- Job: end stop of a robot's shoulder joint. The pin is fixed in a cast aluminium cheek and catches the swinging arm.
- Cheek: 20 mm thick. From outside, a recess 36 across and 3 deep, then a bore of 31 for 17 mm, 90 mm from the joint axis.
- A hub flange, 164 across on the joint axis, bolts flat on the cheek's outer face and covers part of the recess.
- Buffer sleeve, pushed on the pin's inner end before the pin goes in through the bore: 20 bore, 30 outside, 24 long.
- Arm: its groove begins 2 mm from the cheek's inner face and is 25.5 mm away at its floor.
- Load: 738 N m at the joint, more in a crash. After a crash the pin is replaced from outside.
- 300 a year.

At 90 mm the joint's peak pushes with 738 / 0.09 = 8.2 kN, centred about 13 mm from the cheek. On a 20 mm nose that is 8,200 × 13 / 785 = 136 MPa, comfortable for plain C45, so no special steel is needed. It is a turned part, blackened.

The body is 31 mm, much thicker than the nose, to spread the load over soft cast aluminium and to let the 30 mm sleeve through the bore on the pin. It is 0.06 mm oversize and presses in. The nose is as long as the sleeve and ends 1.5 mm short of the groove's floor.

The 35 mm head fills the recess's depth and finishes flush, so the hub's rim lies over it and keeps the pin from backing out. An M10 hole in the head, 12 mm deep, takes a puller, once the hub is off; the hub holds the arm up, so the arm must be propped first. The press fit grips at up to about 90 MPa, so at a friction of 0.15 the pin can need 90 × π × 31 × 17 × 0.15 = 22 kN. An M6 screw of class 8.8 is good for only about 12 kN, an M10 for about 34 kN.

CAD program (OpenSCAD, mm):

```openscad
// J2 stop pin.

$fn = 96;

eps = 0.01;
lead_in = 0.5;

// [diameter, length]
head = [35, 3];
body = [31, 17];
nose = [20, 24];
tight = 0.06;

// puller hole, M10
puller_size = 10;
puller_depth = 12;
puller_pitch = 1.5;

// Its head bears on z = 0, and its body is 0.06 tight.
module stop_pin() {
    head_r = head[0] / 2;
    top = head[1];
    body_r = (body[0] + tight) / 2;
    nose_r = nose[0] / 2;
    shoulder = -body[1];
    end = -body[1] - nose[1];

    rotate_extrude()
        polygon([
            [0, end],
            [nose_r - lead_in, end],
            [nose_r, end + lead_in],
            [nose_r, shoulder],
            [body_r - lead_in, shoulder],
            [body_r, shoulder + lead_in],
            [body_r, 0],
            [head_r - lead_in, 0],
            [head_r, lead_in],
            [head_r, top - lead_in],
            [head_r - lead_in, top],
            [0, top]
        ]);
}

// A tapped hole down from z = 0, with its pilot drilled two pitches deeper.
module tapped(size, depth, pitch) {
    r = size / 2;
    pilot = r - pitch / 2;
    end = depth + 2 * pitch;

    rotate_extrude()
        polygon([
            [0, eps],
            [0, -end - 0.6 * pilot],
            [pilot, -end],
            [pilot, -depth],
            [r, -depth],
            [r, eps]
        ]);
}

difference() {
    stop_pin();
    translate([0, 0, head[1]])
        tapped(puller_size, puller_depth, puller_pitch);
}
```
